A servo motor stands on its machine by this foot, which holds a case 34 mm thick and 28.5 wide with the case's lower end 9 mm above the machine's face. Four M2.5 screws enter the case from the two faces that lie 34 mm apart, two a face, 22 mm apart and 12.25 above the machine; the machine offers four M2.5 threads on a 14 mm circle, or four M2 at 16 by 12, centred under the case. The shaft runs square to those two faces, 44.25 up; in rare stalls 8 kg pulls sideways 100 mm above it, and a moving bracket sweeps down to 25 mm above the machine; 1,500 a year, indoors.

A U of 3 mm 5052-H32 needs only a laser cut and two bends, with an inside radius of one thickness. The legs stand 34.2 apart, 0.2 more than the case, so the foot slips on and its screws draw the legs in. Under the case, 6 mm stays free above the web for the machine's screw heads.

The legs are 27.5 wide and 15.3 high, below the moving bracket. Each ends in two rounded ears beside a notch 11.8 wide, with about 1.4 mm of metal round the screw holes. At stall the load acts 132 mm above the screws, so each takes 78.5 × 132 / 22 / 2 = 235 N, or 31 MPa on the hole's edge. The shorter two of these screws, 12 mm long, keep about 4 mm of thread in the case behind the 3 mm leg.

The web is the weak place. At stall one edge lifts with about 270 N a leg, over some 10 mm of lever. In 2 mm sheet, with 9.2 mm³ of section, that is about 300 MPa, and the sheet yields at about 190, so the foot would bend for good in the stalls it has to bear. The 3 mm sheet has 20.6 mm³, which brings the stress to about 130. The web also has an 8 mm centre hole.

CAD program (build123d, mm):

```python
"""Base bracket."""

import math
from collections import namedtuple
from build123d import *

CASE_LENGTH = 46.5
CASE_DEPTH = 34
AXIS_FROM_END = 11.25
FAR_END = CASE_LENGTH - AXIS_FROM_END
Thread = namedtuple("Thread", "d pitch drill clearance")
M2 = Thread(2, 0.4, 1.6, 2.2)
M2_5 = Thread(2.5, 0.45, 2.05, 2.7)
BASE_SCREW_SPAN = 22
BASE_SCREW_DROP = 32
BASE_SCREWS = [(-BASE_SCREW_SPAN / 2, BASE_SCREW_DROP), (BASE_SCREW_SPAN / 2, BASE_SCREW_DROP)]
MOUNT_ALONG_SHAFT = 12
MOUNT_ACROSS = 16
DISC_HOLE_CIRCLE = 14
SHEET = 3  # at 2 the web would yield in a stall
BEND_RADIUS = 3  # one thickness
BASE_WIDTH = 27.5
BASE_HEIGHT = 15.3
BASE_PROJECTION = 9
BASE_GAP = CASE_DEPTH + 0.2  # it slips over the case, and its screws draw the legs in
NOTCH_WIDTH, NOTCH_DEPTH, NOTCH_RADIUS = 11.8, 5.1, 1
EAR_RADIUS = 3
WEB_HOLE_D = 8
AXIS_HEIGHT = BASE_PROJECTION + FAR_END


def polar(radius, degrees, centre=(0, 0)):
    return (centre[0] + radius * math.cos(math.radians(degrees)), centre[1] + radius * math.sin(math.radians(degrees)))


DISC_HOLES = [polar(DISC_HOLE_CIRCLE / 2, angle) for angle in (0, 180, 270, 90)]


def pocket(outline, z0, z1):
    extrude(Plane.XY.offset(z0) * outline, amount=z1 - z0, dir=(0, 0, 1), mode=Mode.SUBTRACT)


def web_holes():
    with BuildSketch() as holes:
        Circle(WEB_HOLE_D / 2)
        with Locations(*DISC_HOLES):
            Circle(M2_5.clearance / 2)
        with GridLocations(MOUNT_ACROSS, MOUNT_ALONG_SHAFT, 2, 2):
            Circle(M2.clearance / 2)
    return holes.sketch


def base_leg():
    with BuildSketch() as leg:
        Rectangle(BASE_WIDTH, BASE_HEIGHT, align=(Align.CENTER, Align.MIN))
        with Locations((0, BASE_HEIGHT)):
            RectangleRounded(NOTCH_WIDTH, 2 * NOTCH_DEPTH, NOTCH_RADIUS, mode=Mode.SUBTRACT)
        fillet(leg.vertices().group_by(Axis.Y)[-1], EAR_RADIUS)
        with Locations(*[(x, AXIS_HEIGHT - y) for x, y in BASE_SCREWS]):
            Circle(M2_5.clearance / 2, mode=Mode.SUBTRACT)
    return leg.sketch


width = BASE_WIDTH
gap = BASE_GAP
near_leg = base_leg()
far_leg = base_leg()

bend = BEND_RADIUS + SHEET
with BuildPart() as bracket:
    with BuildSketch(Plane.YZ):
        with Locations((0, 2 * bend)):
            RectangleRounded(gap + 2 * SHEET, 4 * bend, bend)
            RectangleRounded(gap, 4 * bend - 2 * SHEET, BEND_RADIUS, mode=Mode.SUBTRACT)
        Rectangle(2 * gap, 2 * bend, mode=Mode.INTERSECT)
    extrude(amount=width / 2, both=True)
    for way, leg in ((-1, near_leg), (1, far_leg)):
        with BuildSketch(Plane.XZ.offset(-way * gap / 2)):
            add(leg)
            Rectangle(2 * width, 2 * bend, mode=Mode.SUBTRACT)
        extrude(amount=SHEET, dir=(0, way, 0))
    pocket(web_holes(), 0, SHEET)

result = bracket.part
```
